After treatment the cells run into a soft bag that lies at the bottom of the instrument's bay. Design the tray for it.

- Bag: up to 120 x 45 mm on its base, with 25 mL in it. If it leaks, the tray must hold all of it.
- Place: a flat steel floor. The free space is 150 mm from left to right, between a kerb and the side wall, and 59 mm from front to back, between a second kerb and a pump.
- Above: parts of the bay overhang the space, so there is room for a tray 25 mm high that is lifted by 20 mm before it comes forward.
- Use: the user lifts it out by hand to wipe it with 70% ethanol. Nothing holds it down.

300 a year, one per instrument.

With nothing to fasten and hardly any load, the tray only has to fit the space, hold a leak and wipe clean. At 300 a year it is cast polyurethane, painted, which needs no hardened tool.

It is 140 x 56 at the rim and 20 high. That leaves 10 in length and 3 in depth, enough to lift it straight up. The floor and walls are 3 thick.

Inside, the floor is about 132 x 48, so the bag lies flat. The 17 mm depth holds about 110 mL, over four times the bag's contents.

The walls lean out by 3 degrees, which lets the casting leave its mould. The outer corners have a 10 radius, so a cloth reaches into the inner ones too.

The part in FreeCAD (millimetres):

```python
"""Bag tray."""

import math

import FreeCAD as App
import Part
from FreeCAD import Vector

Z = Vector(0, 0, 1)


def outline(w, h, r, z, inset=0):
    """A rounded rectangle at height z, drawn in by inset."""
    u, v, r = w / 2 - inset, h / 2 - inset, r - inset
    a, b = u - r, v - r
    return Part.Wire([
        Part.makeLine(Vector(-a, -v, z), Vector(a, -v, z)),
        Part.makeCircle(r, Vector(a, -b, z), Z, 270, 360),
        Part.makeLine(Vector(u, -b, z), Vector(u, b, z)),
        Part.makeCircle(r, Vector(a, b, z), Z, 0, 90),
        Part.makeLine(Vector(a, v, z), Vector(-a, v, z)),
        Part.makeCircle(r, Vector(-a, b, z), Z, 90, 180),
        Part.makeLine(Vector(-u, b, z), Vector(-u, -b, z)),
        Part.makeCircle(r, Vector(-a, -b, z), Z, 180, 270),
    ])


def prism(w, h, r, start, end, inset=0, taper=0):
    """A rounded block that narrows by the taper angle from start to end."""
    drawn_in = inset + abs(end - start) * math.tan(math.radians(taper))
    return Part.makeLoft([outline(w, h, r, end, drawn_in), outline(w, h, r, start, inset)], True, True)


p = prism(140, 56, 10, 20, 0, taper=3)
p = p.cut(prism(140, 56, 10, 20, 3, inset=3, taper=3))

result = p
Part.show(result)
```
